- Purpose: keep a robot's main cable bundle from rubbing on the steel tube through its swing axis.
- The tube stands still. It is 152 mm long with a bore of 50.8; its upper end, the datum, is Ø57.5 outside.
- A deck turns round that upper end with a Ø66 hole. The part must not touch it.
- The bundle twists by ±155° about the axis, many times an hour, and leans on both mouths of the tube. It is greased.
- The bundle and its plugs need at least 40 mm of clear bore.
- The part must neither turn nor drop, and should come out upward for service.
- 800 a year.

Twisting cables wear on hard edges, so the liner must be slippery and cover both ends of the steel. Acetal does this with greased cables, and the round shape is turned from bar.

The body is Ø50.88, a light press of 0.08 mm in the tube. This alone does not keep it from turning: on this diameter acetal shrinks about 0.005 mm per degree more than steel, so 16 degrees of cooling free it, and it creeps when warm. So its head has a notch in the underside, 2.5 mm wide, 5 high and cut 4.2 deep from the rim. A steel pin of Ø2 × 10 stands in this notch and still lets the liner out upward. The pin is asked of the tube's designer: it is pressed 6 mm into the tube's upper end on a circle of Ø54.4, which leaves 0.55 mm of steel outside it at the rim and, below the 1.5 mm chamfer of the tube's mouth, 0.8 towards the bore. The hole cuts 0.7 mm into that chamfer, so it is best drilled before the chamfer is turned. Chilled by 30 degrees, the liner slips in loose and can be turned until the notch drops over the pin. A head of Ø60 × 8 rests on the tube's end and stops it dropping. The head stays 3 mm inside the turning Ø66 hole.

Below the head the liner is 156 mm long and so stands 4 mm out of the tube's lower end. No steel edge is left for the cables to touch.

The bore is 44 mm, with a wall of 3.4. Both mouths are flared: the upper one opens to Ø54 and the lower one to Ø47.

CAD program (FreeCAD, mm):

```python
"""Tube liner."""

import math
import FreeCAD as App
import Part
from FreeCAD import Vector

TUBE_BORE = 50.8
LINER_BORE, LINER_HEAD, LINER_LONG = 44, (60, 8), 156  # an acetal liner hangs in the tube and stands out at both ends
LINER_NOTCH = (2.5, 5, 4.2)  # under the head, for a pin in the tube's end that keeps the liner from turning: wide, high, deep from the rim


def stepped(*steps, edge=0.5):
    """Steps (diameter, from, to) as a profile whose free corners are chamfered; a negative edge makes it a bore."""
    points, out = [], math.copysign(1, edge)
    for k, (d, low, high) in enumerate(steps):
        r = d / 2
        points += [(r - edge, low), (r, low + abs(edge))] if k == 0 or out * (d - steps[k - 1][0]) > 2 else [(r, low)]
        points += [(r, high - abs(edge)), (r - edge, high)] if k == len(steps) - 1 or out * (d - steps[k + 1][0]) > 2 else [(r, high)]
    return points


outside = stepped((TUBE_BORE + 0.08, -LINER_LONG, 0), (LINER_HEAD[0], 0, LINER_HEAD[1]), edge=1)
bore = [(LINER_BORE / 2 + 1.5, -LINER_LONG), (LINER_BORE / 2, 4 - LINER_LONG), (LINER_BORE / 2, 0), (LINER_BORE / 2 + 1.5, 5), (LINER_BORE / 2 + 5, LINER_HEAD[1])]
points = [Vector(r, 0, z) for r, z in outside + bore[::-1]]
half = Part.Face(Part.makePolygon(points + points[:1]))
liner = half.revolve(Vector(0, 0, 0), Vector(0, 0, 1), 360)

wide, high, deep = LINER_NOTCH
x, r = LINER_HEAD[0] / 2 - deep, wide / 2
straight = high - r
slot = Part.Wire([
    Part.LineSegment(Vector(x, r, -straight), Vector(x, r, straight)).toShape(),
    Part.Arc(Vector(x, r, straight), Vector(x, 0, high), Vector(x, -r, straight)).toShape(),
    Part.LineSegment(Vector(x, -r, straight), Vector(x, -r, -straight)).toShape(),
    Part.Arc(Vector(x, -r, -straight), Vector(x, 0, -high), Vector(x, r, -straight)).toShape(),
])  # its lower half passes outside the body
notch = Part.Face(slot).extrude(Vector(deep + 1, 0, 0))

result = liner.cut(notch)
Part.show(result)
```
